To scroll the volume on an electronic pipette, the thumb tips a key either way onto one of two dome switches, which click at 2.5 N after 0.3 mm. With the pivot's centre as datum, the switch stems stand 6.5 mm up and down the slope and 1.7 mm deep; the shell's outer face is 3.6 mm above, and from it hang two forks, 1.5 mm thick at x ±5.9, with slots 2.2 mm wide. A silicone sealing mat lies 1 mm below the pivot's centre, with a 2.6 mm hole over each stem; the window begins 13.4 mm up the slope, the wall round the keys 11 mm down it, the shell is cut 0.3 mm clear of the key, and 20,000 a year are wanted.

The key is one ABS moulding with its axle, since a few newtons of thumb force need no metal pin. The axle is 2 mm thick and 14 mm long, so it reaches through both forks. It lies on the mat, which keeps it in the slots.

Seen from above, the cap is 20.3 mm long and narrows to about 7.5 mm at the pivot. That leaves the shell whole beside it, where the forks hang. The cap stands 1 mm proud of the face for the thumb to find.

Two pushers end level with the switch stems. They are 2.8 mm across at the end, so the mat's 2.6 mm holes hug them and hold back drops. A full press tilts the key by about 2°. Its top, 4.6 mm above the pivot, then moves 0.18 mm sideways, within the 0.3 mm gap.

The part in build123d (millimetres):

```python
"""Rocker. The pivot's centre is at (0, -1, -3.5); y runs up the slope and z out of the shell's face."""

from build123d import *

WALL = 1.8
DRAFT = 0.6
SWITCH_H = 1.2
CLICK = 0.3
PUSHER_D = 3
CROWN_R = 350
CROWN_AT = (0, 25, 1.1)
ROCKER = [(0, -11.7, 18), (6.7, -10.1, 1.4), (3, -0.8, 6), (7, 5.2, 2.6), (3.8, 9.1, 4.5)]
KEY_PROUD, KEY_AT, ROCKER_V, ROCKER_ARM, AXLE_D = 1, (14, 6.3), -1, 6.5, 2
BOARD_W = -6.7
SWITCHES = [(-KEY_AT[0], KEY_AT[1]), KEY_AT, (0, ROCKER_V + ROCKER_ARM), (0, ROCKER_V - ROCKER_ARM)]
MAT_T = 2.2
STEM_W = BOARD_W + SWITCH_H + CLICK
AXLE_W = BOARD_W + MAT_T + AXLE_D / 2


def both_sides(half):
    """A symmetric outline from its right half."""
    return [*half, *[(-x, *rest) for x, *rest in reversed(half) if x]]


def turned(*profile):
    with BuildPart() as part:
        with BuildSketch(Plane.XZ):
            Polygon(*profile, align=None)
        revolve(axis=Axis.Z)
    return part.part


def crown(depth):
    """All that lies deeper than this under the shell's domed outer face."""
    with BuildPart() as dome, Locations(Vector(CROWN_AT) - Vector(0, 0, CROWN_R)):
        Sphere(CROWN_R - depth, rotation=(0, 90, 0))
    return dome.part


def is_sphere(face):
    return face.geom_type == GeomType.SPHERE


def key_outline(corners, grow):
    with BuildSketch() as outline:
        with BuildLine():
            FilletPolyline(*[c[:2] for c in corners], radius=[c[2] for c in corners], close=True)
        make_face()
        if grow:
            offset(amount=grow)
    return outline.sketch


def rocker_outline(grow):
    return key_outline(both_sides(ROCKER), grow)


def key_cap(outline, depth):
    with BuildPart() as cap:
        extrude(outline, 5, both=True)
        add(crown(-KEY_PROUD), mode=Mode.INTERSECT)
        fillet(cap.faces().filter_by(is_sphere)[0].edges(), 0.8)
        add(crown(depth), mode=Mode.SUBTRACT)
    return cap.part


def pusher():
    return turned((0, STEM_W), (PUSHER_D / 2 - 0.1, STEM_W), (PUSHER_D / 2, -1), (0, -1))


with BuildPart() as rocker:
    with BuildSketch(Plane.XY.offset(AXLE_W)), Locations((0, ROCKER_V)):  # web and axle
        Rectangle(12, AXLE_D)
    extrude(amount=-1 - AXLE_W, taper=-DRAFT)
    extrude(rocker_outline(0), -8, mode=Mode.INTERSECT)
    with Locations((0, ROCKER_V, AXLE_W)):
        Cylinder(AXLE_D / 2, 14, rotation=(0, 90, 0))
    add(key_cap(rocker_outline(0), WALL))
    with Locations(*SWITCHES[2:]):
        add(pusher())

result = rocker.part
```
